- Carries a therapist's two push handles on the back of a square mast.
- Datum: a point on the mast's centre line.
- Mast: 152.4 mm wide with 8 mm corners. Its M6 screws are at 45 mm either side, 5 above and 32 below the datum.
- Handle blocks, one each side: M5 threads at 100 and 121 mm out, 33 above and below. They are 168 mm high from 104 to 150 mm out, and a tongue 82 mm high reaches in to 93 mm.
- The grips are 222 mm out. Allow 200 N on one, pushed or pulled.
- Hands and cleaning cloths touch it daily.
- 150 a year.

Pulling one grip is the worst case, because the plate then lifts off the mast and bends at the mast screws: 200 N × (222 − 45) mm = 35 N m. A plate 84 mm high and 4.76 mm thick, less two 6.6 mm holes, has a section modulus of 267 mm³, so it sees about 130 MPa. 6061-T6 yields at about 276.

The height just covers the blocks' 82 mm tongues; the blocks themselves stand 42 mm past the plate above and below. The width of 260 mm leaves 6 mm of metal outside the last screw holes. A flat laser-cut blank does most of the job: four 6.6 mm holes for the mast, eight 5.5 mm holes for the blocks, and 4 mm corners so that no sharp tip meets a hand. But the laser leaves the edges of both faces sharp enough to cut a hand or catch a cloth, and the rounded corners don't change that. So a 0.5 mm chamfer runs all round the outline, on both faces. Between the chamfers the plate is still 83 mm high, which covers the tongues.

CAD program (CadQuery, mm):

```python
"""Ear plate. X runs across the mast and Y up, both from the datum; Z runs toward the mast from the face that bears the handle blocks."""

import cadquery as cq

RIGHT, LEFT = -1, 1
SIDES = (RIGHT, LEFT)
PLATE_5 = 4.76
CLEARANCE = {3: 3.4, 4: 4.5, 5: 5.5, 6: 6.6, 8: 9.0}
EAR_WIDTH, EAR_HEIGHT = 260, 84
EAR_MAST_SCREWS = [(x, z) for x in (-45, 45) for z in (-32, 5)]
EAR_SCREWS = [(x, z) for x in (100, 121) for z in (-33, 33)]


plate = (
    cq.Workplane("XY")
    .box(EAR_WIDTH, EAR_HEIGHT, PLATE_5, centered=(True, True, False))
    .edges("|Z")
    .fillet(4)
    .faces("<Z or >Z")
    .edges()
    .chamfer(0.5)  # hands and cloths meet the outline on both faces
    .faces(">Z")
    .workplane(origin=(0, 0, 0))
    .pushPoints(EAR_MAST_SCREWS)
    .hole(CLEARANCE[6])
    .faces(">Z")
    .workplane(origin=(0, 0, 0))
    .pushPoints([(s * x, z) for s in SIDES for x, z in EAR_SCREWS])
    .hole(CLEARANCE[5])
)

result = plate
```
